Two crossed frames form a pedal's cleat latch: a cleat snaps between neighbouring bars, and the frames rock against a spring. This is the wider frame. The datum is the latch centre, x along the pivot.

- Pivot: an 11.94 mm sleeve.
- Side room: bush flanges at x = ±16.5; the inner frame's rings reach x = ±12.7.
- Two opposite bars for the cleat, centred 18.8 mm from the axis; nothing beyond 22 mm radius.
- Spring legs: 3.2 mm wire parallel to the pivot at 9.2 mm radius, ending at x = ±15.4, one 18° to each side of one arm. With that arm towards -y, the leg at +x is on the +z side. Each leg must push on the frame in the direction away from that arm, and stay free of it for 16° towards the arm.
- Load: up to 500 N at the middle of a bar; riders also stand on the bars.
- Mud and water.
- 20,000 a year, from a maker with no foundry and no titanium work.

A closed frame holds each bar at both ends. I make it in 420 stainless by metal injection moulding, because the rings, shoulders and recesses then come out of one mould and only the bore needs reaming. It is hardened, tempered to 34 HRC and tumbled.

The bars are 3 mm thick and 3.2 mm wide at mid-thickness. Over a 22.6 mm clear span, 500 N gives 400 MPa with fixed ends and 810 MPa with free ends; the steel's tensile strength is about 1,000 MPa. The arms widen towards the rings, where the bending from a rider's weight is greatest.

Each ring is 3.3 mm thick and bored 12.1 mm, with 0.25 mm of side play to its neighbours. On each ring a shoulder takes one spring leg, and a recess gives that leg its 16°. One arm spreads further on the ring, behind the recess that weakens it. The edges of bars and arms are rounded 1.2 mm.

The model, in FreeCAD:

```python
"""Outer wing."""

import FreeCAD as App
import Part
from FreeCAD import Vector
from math import cos, hypot, radians, sin, tan

HUB_X = 17
LINER_FLANGE_L = 0.5
WING_TRAVEL = 16
WING_BORE, RING_R, BAR_R, BAR_T, WING_EDGE_R = 12.1, 8.9, 20.3, 3, 1.2
ARM_BLEND_R, ARM_KNEE, KNEE_R, CORNER_R = 3, 12, 8, 2.8
RING_T, RING_PLAY = 3.3, 0.25
OUTER_X = HUB_X - LINER_FLANGE_L - RING_PLAY
OUTER_BAR_X, OUTER_BAR_W, OUTER_ROOT_W = 14, 3.2, 12
LUG_R, LUG_CREST, LUG_SPAN, LUG_CREST_R = 10.3, 18, 50, 1.5  # the shoulders that carry the spring's legs: radius, and degrees from the leg
RECESS_MOUTH = 2.3  # a recess runs this far out along the shoulder, to let the leg in
BRACE_R, BRACE_ANGLE = 16, 60  # the outer arm widens from this radius to this angle on the ring, behind the leg's recess
WIRE_D = 3.2
LEG_R = 9.2
LEG_ANGLE = 18  # degrees from the arm at legs_at to the leg on each side of it


def polar(r, angle):
    return r * cos(radians(angle)), r * sin(radians(angle))


def rounded(corners):
    """A face from corners (x, y) or (x, y, radius)."""
    points = [Vector(c[0], c[1], 0) for c in corners]
    ends, arcs = [], []
    for i, corner in enumerate(corners):
        p = points[i]
        if len(corner) == 2:
            ends.append((p, p))
            arcs.append(None)
            continue
        r = corner[2]
        a = (points[i - 1] - p).normalize()
        b = (points[(i + 1) % len(points)] - p).normalize()
        half = a.getAngle(b) / 2
        start, end = p + a * (r / tan(half)), p + b * (r / tan(half))
        middle = p + (a + b).normalize() * (r / sin(half) - r)
        ends.append((start, end))
        arcs.append(Part.Arc(start, middle, end).toShape())
    edges = []
    for i, arc in enumerate(arcs):
        edges.append(Part.LineSegment(ends[i - 1][1], ends[i][0]).toShape())
        if arc:
            edges.append(arc)
    return Part.Face(Part.Wire(edges))


def along_x(shape):
    """Turn a shape drawn in XY and extruded along Z into YZ and along X."""
    return shape.rotated(Vector(0, 0, 0), Vector(1, 1, 1), 120)


def both(shape):
    """The shape and its twin on the other half of the wing, half a turn about Y."""
    return [shape, shape.rotated(Vector(0, 0, 0), Vector(0, 1, 0), 180)]


def leg_recess(leg):
    """Room for one leg of the spring: it rests on the shoulder at one end, and the other end stops the wing."""
    end = leg + WING_TRAVEL
    a, b, c, d, e = (
        Vector(*polar(r, angle), 0)
        for r, angle in (
            (LEG_R - 0.2, leg),
            (LEG_R - 0.2, (leg + end) / 2),
            (LEG_R - 0.2, end),
            (LEG_R + 0.3, end),
            (LEG_R + RECESS_MOUTH, leg),
        )
    )
    outline = Part.Wire([Part.Arc(a, b, c).toShape(), *Part.makePolygon([c, d, e, a]).Edges])
    return along_x(Part.Face(outline).makeOffset2D(WIRE_D / 2).extrude(Vector(0, 0, HUB_X)))


ring_x = OUTER_X
bar_x = OUTER_BAR_X
bar_w = OUTER_BAR_W
root_w = OUTER_ROOT_W
legs_at = 180


def side():
    """The side view of the ring and its arms, through one half of the wing."""
    tip, knee = (root_w / 2 - (root_w - bar_w) / 2 * r / (BAR_R - BAR_T / 2) for r in (BAR_R + 1, BRACE_R))
    brace = [(-BRACE_R, -knee, KNEE_R), polar(RING_R - 0.1, legs_at + BRACE_ANGLE)]
    arms = [(BAR_R + 1, -tip), (BAR_R + 1, tip), (0, root_w / 2), (-BAR_R - 1, tip), (-BAR_R - 1, -tip), *brace, (0, -root_w / 2)]
    profile = rounded(arms).extrude(Vector(0, 0, HUB_X))
    profile = profile.fuse(Part.makeCylinder(RING_R, HUB_X)).removeSplitter()
    blends = [
        e
        for e in profile.Edges
        if abs(e.CenterOfMass.z - HUB_X / 2) < 0.01 and abs(hypot(e.CenterOfMass.x, e.CenterOfMass.y) - RING_R) < 0.01
    ]
    return along_x(profile.makeFillet(ARM_BLEND_R, blends))


def loop(quarter):
    """A block with the same rounded corners in all four quarters."""
    half = quarter + [(-x, y, r) for x, y, r in quarter[::-1]]
    profile = rounded(half + [(-x, -y, r) for x, y, r in half])
    return profile.translated(Vector(0, 0, -BAR_R)).extrude(Vector(0, 0, 2 * BAR_R))


outside = [(ring_x, ARM_KNEE, KNEE_R), (bar_x, BAR_R, CORNER_R)]
inside = [(ring_x - RING_T, ARM_KNEE, KNEE_R - BAR_T), (bar_x + 0.6 - RING_T, BAR_R - BAR_T, 0.6)]
right, left = both(side())
frame = loop(outside).cut(loop(inside)).common(right.fuse(left).removeSplitter()).removeSplitter()
frame = frame.makeFillet(WING_EDGE_R, frame.Edges)

leg = legs_at - LEG_ANGLE
crest, tail = polar(LUG_R, leg - LUG_CREST), polar(RING_R - 1, leg - LUG_SPAN)
half_t = RING_T / 2 - 0.1
lug = rounded([tail, (*crest, LUG_CREST_R), polar(LUG_R, leg), (0, 0)]).extrude(Vector(0, 0, 2 * half_t))
rims = [e for e in lug.Edges if abs(e.Vertexes[0].Z - e.Vertexes[-1].Z) < 0.01]
lug = along_x(lug.makeFillet(0.6, rims)).translated(Vector(ring_x - RING_T / 2 - half_t, 0, 0))

for shoulder in both(lug):
    frame = frame.fuse(shoulder)
for recess in both(leg_recess(leg)):
    frame = frame.cut(recess)

bore = Part.makeCylinder(WING_BORE / 2, 2 * HUB_X, Vector(-HUB_X, 0, 0), Vector(1, 0, 0))
result = frame.cut(bore).removeSplitter()
Part.show(result)
```
